A furnace's power switchgear needs a mounting plate in its cabinet. The room is 740 mm wide and 1,688 mm high; positions are from its lower left corner, across / up, in mm.

| Unit | Middle | Screw pattern |
|---|---|---|
| Breaker | 170 / 378 | 196 x 280 |
| Contactor | 170 / 688 | 196 x 240 |
| Large controller | 170 / 1,088 | 236 x 460 |
| Two small controllers | 430 and 620 / 1,158 | 146 x 320 |
| Earth terminals | 310 / 288 | 46 x 100 |

- Each unit has two M6 screws, at the lower left and upper right corners of its pattern, put in from the front. Only 20 mm is free behind the plate.
- Rigid copper bars join the first three units, with 0.6 mm of play in their terminals.
- The units weigh about 70 kg, the heaviest 24 kg.
- Two level rails carry the plate, at heights 44 to 74 and 1,614 to 1,644, from 30 to 710 across. It is welded to them.
- The face must conduct, for earthing.
- Three a year.

Nobody can hold a nut in the 20 mm behind this plate, so all 12 screw holes are threaded in the plate itself. That sets its thickness: 6 mm gives an M6 screw one diameter of thread. The heaviest unit loads each of its two screws with only 24 x 9.81 / 2 = 118 N.

The plate is 680 x 1,600 mm. It covers both rails to their ends and leaves 30 mm free on either side of the room and 44 mm above and below.

Breaker, contactor and large controller stand on one vertical line, because rigid bars with 0.6 mm of play can't make up for units that are out of line. All holes are therefore drilled from the same two edges of the laser-cut plate, then tapped.

Galvanised DX51D resists rust without paint, so the controllers' metal bases and the earth terminals touch a conducting face. The plate stays flat, without folded edges, since the two rails behind it stiffen it.

The part in build123d (millimetres):

```python
"""Power plate, drawn round its middle, which lies 370 across and 844 up in the room; x is across, y is up.

The units' places below are counted from another corner: 990 more across and 302 more up than in the room.
"""

from build123d import *

CABINET_Y = 160
BAY = 800
CABINET_TOP = 2020
SHEET_T = 2
SKID = (150, 80, 6)
PLINTH = (60, 120, 3)
CABINET_Z = SKID[0] + PLINTH[1] + SHEET_T
CABINET_H = CABINET_TOP - CABINET_Z
MOUNTING_PLATE = (680, 1600, 6)
BREAKER, CONTACTOR, LARGE_THYRISTOR, SMALL_THYRISTOR, EARTH_BAR = (210, 260, 130), (210, 220, 200), (250, 440, 270), (160, 300, 250), (60, 80, 120)
POLE_PITCH = 70
LINK_BAR = (40, 120, 10)
LINK_SUNK = 25
UNIT_EAR = (20, 6)
LINK_GAP = LINK_BAR[1] - 2 * LINK_SUNK
POWER_Y = 1160
BREAKER_Z = 680
SMALL_THYRISTORS_Y = (1420, 1610)
CONTACTOR_Z = BREAKER_Z + (BREAKER[1] + CONTACTOR[1]) / 2 + LINK_GAP
THYRISTOR_TOP = CONTACTOR_Z + CONTACTOR[1] / 2 + LINK_GAP + LARGE_THYRISTOR[1]
LOW = (Align.CENTER, Align.CENTER, Align.MIN)
SIDES = (-1, 1)


def bores(d, z0, z1, points=((0, 0),)):
    with Locations(*[(*p, min(z0, z1)) for p in points]):
        Cylinder(d / 2, abs(z1 - z0), align=LOW, mode=Mode.SUBTRACT)


def plate(size, hole=0, holes=()):
    """A rectangle round the origin, from z = 0 up."""
    with BuildPart() as piece:
        Box(*size, align=LOW)
        if holes:
            bores(hole, 0, size[2], holes)
    return piece.part


BAYS_Y = (CABINET_Y + BAY / 2, CABINET_Y + 1.5 * BAY)
CABINET_MID_Z = CABINET_Z + CABINET_H / 2
EARTH_Y = POWER_Y + 2 * POLE_PITCH
POWER_UNITS = [
    (BREAKER, POWER_Y, BREAKER_Z),
    (CONTACTOR, POWER_Y, CONTACTOR_Z),
    (LARGE_THYRISTOR, POWER_Y, THYRISTOR_TOP - LARGE_THYRISTOR[1] / 2),
    *[(SMALL_THYRISTOR, y, THYRISTOR_TOP - SMALL_THYRISTOR[1] / 2) for y in SMALL_THYRISTORS_Y],
    (EARTH_BAR, EARTH_Y, BREAKER_Z - (BREAKER[1] - EARTH_BAR[1]) / 2),
]


def ear_holes(size):
    return [(side * (size[0] / 2 - 7), side * (size[1] + UNIT_EAR[0]) / 2) for side in SIDES]


bay = 1
thread_d = 6
screws = [(y + dy, z + dz) for size, y, z in POWER_UNITS for dy, dz in ear_holes(size)]

result = plate(MOUNTING_PLATE, thread_d, [(y - BAYS_Y[bay], z - CABINET_MID_Z) for y, z in screws])
```
